Right side of a benchtop machine's base: 300 a year, plus as many mirrored left hands, which also get a 42 x 28 mm cable opening through the wall, centred at y 487, z 72.5. x runs inward from the flank, y from the nose, z from the bench.

- Corner pieces: they meet it at y 66 and 545. Their tongues lie at x 7, z 55 to 90, with M5 threads at (y, z) 76/63, 91/82, 520/82, 535/63.
- Column, on the flank: M6 screws at y 470 and 516, z 45 and 100; 5 mm dowels at y 493, same heights. It brings 24 N m sideways.
- Deck, 10 mm thick: top at z 135, edge at x 20.2. M4 screws from below at x 41, y 110, 305, 500; 5 mm dowels at x 41, y 135, 475.
- Floor sheet, z 20 to 22: M4 at x 17, y 185, 305, 425.
- Feet: M8 at x 23, y 115 and 500, 220 N each.
- Trim strip, 5.8 x 2.5: flush in the top, centred at x 10.

Deck, floor, trim and column all need ledges that run the whole length, so one extruded section in 6063-T6 gives them all, and both hands share the die. It is cut 479 mm long, then drilled and reamed on the mill and in a jig.

The wall is 7 mm, which puts the tongues where they belong. At the two bolt rows ribs thicken it to 12 mm for the M6 threads. The column's 24 N m over rows 55 mm apart is about 435 N a row, or 220 N a bolt. The ribs stop 3 mm short of the tongues.

A 7 mm ledge at z 125 reaches in to x 48 and carries the deck. At the bottom an 8 mm sole takes the feet's threads. A foot pushes 16 mm from the wall: 220 x 16 / 427 = 8 MPa, if 40 mm of the sole's length shares it. The trim lies in a groove 6 mm wide.

CAD program (CadQuery, mm):

```python
"""Right side. The flank is at x = 0 and inward is -x here; y and z run as in the brief."""

import cadquery as cq

CLEARANCE = {3: 3.4, 4: 4.5, 5: 5.5, 6: 6.6, 8: 9}
lead_in = 0.3
base_width = 700
flank = base_width / 2
foot_height = 20
deck_top, deck_thick = 135, 10
deck_front, deck_rear = 66, 545
deck_under = deck_top - deck_thick
side_wall, side_rib, side_rim = 7, 12, 20
side_ledge, side_sole = 48, 32
strip_width, strip_thick = 6, 2.5
floor_thick = 2
floor_top = foot_height + floor_thick
front_tongue_screws = [(deck_front + 10, 63), (deck_front + 25, 82)]
rear_tongue_screws = [(deck_rear - 10, 63), (deck_rear - 25, 82)]
side_deck_screws = [(flank - 41, y) for y in (110, 305, 500)]
side_deck_dowels = [(flank - 41, y) for y in (135, 475)]
side_floor_screws = [(flank - 17, y) for y in (185, 305, 425)]
feet = [(flank - 23, y) for y in (115, 500)]
column_front = 448
column_rear = 538
column_y = (column_front + column_rear) / 2
column_rows = (45, 100)
column_bolts = [(column_y + y, z) for y in (-23, 23) for z in column_rows]
column_dowels = [(column_y, z) for z in column_rows]


def side_section():
    """Corners (x, z) of the section, or (x, z, radius) where rounded."""
    rib_corners = [c for z in reversed(column_rows) for c in ((-side_wall, z + 7), (-side_rib, z + 7, 1), (-side_rib, z - 7, 1), (-side_wall, z - 7))]
    groove = (-side_wall, -side_wall - strip_width)
    return [
        (0, foot_height), (0, deck_top, 1), (groove[0], deck_top), (groove[0], deck_top - strip_thick), (groove[1], deck_top - strip_thick), (groove[1], deck_top),
        (-side_rim, deck_top), (-side_rim, deck_under), (-side_ledge, deck_under), (-side_ledge, deck_under - side_wall, 1), (-2 * side_wall, deck_under - side_wall, 1),
        (-2 * side_wall, deck_top - side_wall, 1), (-side_wall, deck_top - side_wall, 1), *rib_corners,
        (-side_wall, floor_top + 8, 1), (-side_sole, floor_top + 8, 1), (-side_sole, floor_top), (-side_wall, floor_top), (-side_wall, foot_height),
    ]


def make_right_side():
    corners = side_section()
    rounded = [c[:2] for c in corners if len(c) > 2]
    outer = cq.Workplane("YZ")
    ledge = cq.Workplane("XY", origin=(-flank, 0, deck_under))
    sole = cq.Workplane("XY", origin=(-flank, 0, floor_top + 8))
    head = 2.24 * 5  # ISO 10642

    side = (
        cq.Workplane("XZ", origin=(0, deck_front, 0))
        .polyline([c[:2] for c in corners])
        .close()
        .extrude(deck_front - deck_rear)
        .edges("|Y")
        .filter(lambda e: (round(e.Center().x, 3), round(e.Center().z, 3)) in rounded)
        .fillet(1)
    )

    # Flank: tongue screws, column bolts and column dowels
    side = (
        side.copyWorkplane(outer)
        .pushPoints(front_tongue_screws + rear_tongue_screws)
        .cskHole(CLEARANCE[5], head, 90)
        .copyWorkplane(outer)
        .pushPoints(column_bolts)
        .hole(6)
        .copyWorkplane(outer)
        .pushPoints(column_dowels)
        .cskHole(5, 5 + 2 * lead_in, 90)
    )

    # Ledge under the deck
    side = (
        side.copyWorkplane(ledge)
        .pushPoints(side_deck_screws)
        .hole(CLEARANCE[4])
        .copyWorkplane(ledge)
        .pushPoints(side_deck_dowels)
        .cskHole(5, 5 + 2 * lead_in, 90)
    )

    # Sole: floor screws and feet
    return (
        side.copyWorkplane(sole)
        .pushPoints(side_floor_screws)
        .hole(4)
        .copyWorkplane(sole)
        .pushPoints(feet)
        .hole(8)
    )


result = make_right_side()
```
